- Two of these anchor the battery hatch of a pond boat, 20 a year. The user opens the hatch by hand at every pack change.
- Datum: the deck's top face. The deck is 6 mm plywood, and this part sits in a hole through it.
- The 6 mm hatch cover lies above, on a sponge seal 3 mm thick when free. The seal should end up 2 mm thick, however hard the user tightens.
- An M4 thumb screw, 12 mm long, passes the cover from above.
- The seal pushes the cover up with about 33 N, shared by both screws.
- Below the deck is the dry electrics space. A wall stands 5.7 mm from the screw's axis.
- Rain and pond water reach the screw.

A through nut would let water run down the thread into the electrics, so this one is blind. It is 13 mm long, drilled 10 mm deep and tapped M4 for 8 mm. The screw enters 12 - 6 = 6 mm, and never bottoms.

The flange, 10 mm across and 2 mm thick, stands on the deck. The cover stops on it, which sets the seal at 2 mm. Extra tightening only clamps cover and flange together.

The 8 mm body is glued into the deck. The glue keeps the nut from turning and carries the seal's push: 17 N over π x 8 x 6 = 151 mm² is about 0.1 MPa. The body stays 1.7 mm clear of the wall, and a 1 mm chamfer leads it into its hole.

Brass doesn't rust and taps cleanly. The shape is round, so it is turned from bar and parted off, then drilled and tapped in a jig.

The model, in CadQuery:

```python
"""Hatch nut. Its top lies on z = 0. It is closed below, so no water runs down the screw."""

import cadquery as cq

EDGE_BREAK = 0.5
COVER_GAP = 2
HATCH_NUT_D = 8
HATCH_NUT_FLANGE = 10
HATCH_NUT_L = 13
HATCH_NUT_TAPPED = 8
HATCH_NUT_DRILLED = 10

result = (
    cq.Workplane("XY")
    .circle(HATCH_NUT_FLANGE / 2)
    .extrude(-COVER_GAP)
    .faces(">Z")
    .workplane()
    .circle(HATCH_NUT_D / 2)
    .extrude(-HATCH_NUT_L)
    .faces("<Z")
    .edges()
    .chamfer(2 * EDGE_BREAK)
    .faces(">Z")
    .workplane()
    .hole(4, HATCH_NUT_TAPPED)
    .faces(">Z")
    .workplane()
    .hole(3.3, HATCH_NUT_DRILLED)
)
```
